Design the fixed half of the end stop for a robot's base swing. Radii count from the turning axis, heights from a milled pad on the base.

The pad spans radius 322 to 386 and is 156 wide. It has two M10 holes 48 apart and two 16 mm dowel holes 110 apart, all in a straight line 362 from the axis. A 28 mm steel pin on the turret sweeps past at radius 222; its lower end is at height 6 and the turret's underside, which reaches out to radius 206 all round, at 26. The base's round wall is at radius 185.

Two polyurethane buffers, 18 in diameter and 8 thick with 8 mm stems, meet the pin, one from either side. The turret must swing freely 170° each way.

The drive can push with 8.5 kN, and the part must spring back from that. A runaway brings 750 J, which it must absorb with less than 20 kN on the pin. It may be scrapped afterwards, and a new one must fit without adjustment. 300 a year, plus spares.

The part has to be a spring at 8.5 kN and a crumple zone above that, so I want a ductile steel left soft: 20 mm S355 plate, laser-cut, then drilled and reamed.

The arm runs inward from the pad to radius 209, clear of the base wall and of the turret. It tapers from 32 mm wide at the foot to 22 mm at radius 275, so that it yields along its length and not at one line. At 8.5 kN the root, 122 mm from the buffer, sees 8500 x 122 / 3413 = 304 MPa, and the end of the taper 290, both under the 345 MPa yield of plate this thick. The root turns fully plastic near 14.5 kN. Some 46 mm of travel then takes about 670 J, and more as the steel hardens; a test must show that it takes all 750. The load rises too, and passes 20 kN once the root carries 20000 x 122 / 5120 = 477 MPa. The tensile strength of S355 lies anywhere from 470 to 630 MPa, so the test must also show that the pin sees less than 20 kN. A test speaks only for its own plate: at 630 MPa the root could push back with 630 x 5120 / 122 = 26 kN. Plain S355 is therefore too loose an order, and the plate must be bought with a certificate that keeps it within the strengths tested.

Nose, buffer and pin add up to 11 + 8 + 14 = 33 mm, so contact comes at about 171°.

The two dowels take the bending and the push at the foot, about 21 kN each at 15 kN of load, or 103 MPa in shear. The M10 screws only clamp, with their heads sunk flush. Reamed dowel holes place a spare without adjustment, and it must drop on with the turret in place. The dowels stand 16 mm above the pad, but a nose that reached under the turret, to radius 192 say, would have only 6 mm of room above it. So the arm ends at radius 209, 3 mm outside the turret's underside. The buffers reach in to radius 211, and 2 mm corners leave them their full seat. The arm lifts on and off with the turret swung a quarter turn away.

The model, in build123d:

```python
"""Stop arm."""

import math
from typing import NamedTuple
from build123d import *

STOCK = 3  # machining allowance on castings
METRIC = {3: (0.5, 3.4, 5.5, 2.5), 4: (0.7, 4.5, 7, 3), 5: (0.8, 5.5, 8.5, 4), 6: (1, 6.6, 10, 5), 8: (1.25, 9, 13, 6),
          10: (1.5, 11, 16, 8), 12: (1.75, 13.5, 18, 10), 16: (2, 18, 24, 14)}
DRILL_POINT = 0.182
GLAND_PITCH = 1.5  # cable glands, M20 to M32
CUT = Mode.SUBTRACT
CENTRE = [(0, 0)]


def along_y(x=0, z=0):
    """An axis across the robot. Its second coordinate runs down."""
    return Plane((x, 0, z), x_dir=(1, 0, 0), z_dir=(0, 1, 0))


def along_z(x=0, y=0):
    return Plane((x, y, 0))


Z = along_z()


def grid(us, vs):
    return [(u, v) for u in us for v in vs]


def rounded(points):
    """A face through corners (u, v) or (u, v, radius)."""
    corners, turns = [Vector(*p[:2]) for p in points], []
    for k, p in enumerate(points):
        here = corners[k]
        a, b = (corners[k - 1] - here).normalized(), (corners[(k + 1) % len(points)] - here).normalized()
        r, half = p[2] if len(p) > 2 else 0, math.radians(a.get_angle(b)) / 2
        turns.append([here + a * (r / math.tan(half)), here + (a + b).normalized() * (r / math.sin(half) - r), here + b * (r / math.tan(half))] if r else [here])
    return joined(turns)


def joined(turns):
    edges = []
    for turn, following in zip(turns, turns[1:] + turns[:1]):
        if len(turn) == 3:
            edges.append(Edge.make_three_point_arc(*turn))
        if (turn[-1] - following[0]).length > 1e-6:
            edges.append(Edge.make_line(turn[-1], following[0]))
    return Face(Wire(edges))


def spun(axis, profile):
    return Solid.revolve(axis.location * (Plane.XZ * rounded(profile)), 360, Axis(axis.origin, axis.z_dir))


class Holes(NamedTuple):
    """kind: drill, spot (flat-bottomed), tap or ream. Blind ones end in the drill's point. sink: (diameter, level) of a counterbore."""
    axis: Plane
    at: list
    d: float
    mouth: float
    floor: float
    kind: str = "drill"
    blind: bool = False
    sink: tuple = None
    point: float = DRILL_POINT

    @property
    def up(self):
        return math.copysign(1, self.mouth - self.floor)

    @property
    def pitch(self):
        return METRIC.get(self.d, [GLAND_PITCH])[0]

    @property
    def pilot(self):
        """Diameter and end of the drilled hole."""
        if self.kind == "tap":
            return round(self.d - self.pitch, 2), self.floor - self.up * 2 * self.pitch * self.blind
        if self.kind == "ream":
            return round(self.d - 0.15, 2), self.floor - self.up * self.blind
        return self.d, self.floor

    def solids(self):
        r, (pilot, end) = self.d / 2, self.pilot
        pilot = self.d if self.kind == "ream" else pilot
        profile = [(0, self.mouth)] + ([(self.sink[0] / 2, self.mouth), (self.sink[0] / 2, self.sink[1]), (r, self.sink[1])] if self.sink else [(r, self.mouth)])
        profile += [(r, self.floor), (pilot / 2, self.floor), (pilot / 2, end)] if self.kind == "tap" and self.blind else [(r, end)]
        profile += [(0, end - self.up * pilot * self.point * self.blind)]
        hole = spun(Z, profile)
        return [hole.moved(self.axis.location * Pos(u, v)) for u, v in self.at]

    def threads(self):
        ends = lambda u, v: [tuple(self.axis.from_local_coords((u, v, w))) for w in (self.mouth, self.floor)]
        return [{"male": False, "d": self.d, "pitch": self.pitch, **dict(zip(("from", "to"), ends(u, v)))} for u, v in self.at if self.kind == "tap"]


class Screws(NamedTuple):
    """A set of cap screws: their heads bear at level head, and their thread begins at level face."""
    axis: Plane
    at: list
    m: int
    length: int
    head: float
    face: float

    @property
    def up(self):
        return math.copysign(1, self.head - self.face)

    def tapped(self, through=None):
        tip = self.head - self.up * (self.length + 2 * METRIC[self.m][0])
        return Holes(self.axis, self.at, self.m, self.face, tip if through is None else through, "tap", through is None)

    def clear(self, top=None, to=None):
        """Their clearance holes, counterbored from the level top."""
        sink = None if top is None else (METRIC[self.m][2] + 1 + (self.m > 10), self.head)
        return Holes(self.axis, self.at, METRIC[self.m][1], self.head if top is None else top, self.face if to is None else to, sink=sink)

    def clear_from_behind(self):
        return Holes(self.axis, self.at, METRIC[self.m][1], self.face, self.head)

    def spot_faces(self, d):
        """Seats for their heads in a cast face."""
        return Holes(self.axis, self.at, d, self.head + self.up * (STOCK + 1), self.head, "spot")

    def places(self):
        return [self.axis.location * Pos(u, v, self.head) * Rot(0 if self.up > 0 else 180, 0, 0) for u, v in self.at]


class Dowel(NamedTuple):
    """A pin, half on each side of the level face."""
    axis: Plane
    at: list
    d: int
    length: int
    face: float

    def hole(self, side):
        return Holes(self.axis, self.at, self.d, self.face, self.face + side * (self.length / 2 + 1), "ream", True)

    def places(self):
        return [self.axis.location * Pos(u, v, self.face - self.length / 2) for u, v in self.at]


def machine(cuts):
    """Takes seats, flats and holes out of the part that is being built."""
    if cuts:
        add([solid for cut in cuts for solid in cut.solids()], mode=CUT)


BOX_TOP = 136
J1_STOP_R, STOP_PAD, STOP_ARM_T, STOP_FOOT_X, STOP_TAPER_END, STOP_ROOT_WIDTH, STOP_NOSE_WIDTH = 222, BOX_TOP + 3, 20, -362, -275, 32, 22
STOP_SCREWS = Screws(Z, grid([STOP_FOOT_X], (-24, 24)), 10, 25, STOP_PAD + 10, STOP_PAD)
STOP_DOWEL = Dowel(Z, grid([STOP_FOOT_X], (-55, 55)), 16, 32, STOP_PAD)
STOP_ARM_HALF = [(STOP_FOOT_X - 20, 72, 8), (STOP_FOOT_X + 20, 72, 8), (STOP_FOOT_X + 20, STOP_ROOT_WIDTH / 2, 12), (STOP_TAPER_END, STOP_NOSE_WIDTH / 2), (13 - J1_STOP_R, STOP_NOSE_WIDTH / 2, 2)]  # it tapers, to yield along its length, and ends outside the turret, to lift off its dowels
STOP_ARM_OUTLINE = rounded([(x, -y, *r) for x, y, *r in STOP_ARM_HALF] + STOP_ARM_HALF[::-1])
BUFFER_HOLE = Holes(along_y(-J1_STOP_R + 2, STOP_ARM_T / 2), CENTRE, 8, STOP_NOSE_WIDTH / 2, -STOP_NOSE_WIDTH / 2)
STOP_ARM_CUTS = [STOP_SCREWS._replace(head=STOP_SCREWS.head - STOP_PAD, face=0).clear(STOP_ARM_T), Holes(Z, STOP_DOWEL.at, STOP_DOWEL.d, STOP_ARM_T, 0, "ream"), BUFFER_HOLE]
sketch = STOP_ARM_OUTLINE
thickness = STOP_ARM_T
cuts = STOP_ARM_CUTS
windows = ()

with BuildPart() as piece:
    extrude(sketch, thickness, dir=(0, 0, 1))
    for window in windows:
        extrude(window, thickness, dir=(0, 0, 1), mode=CUT)
    machine(cuts)

result = piece.part
```
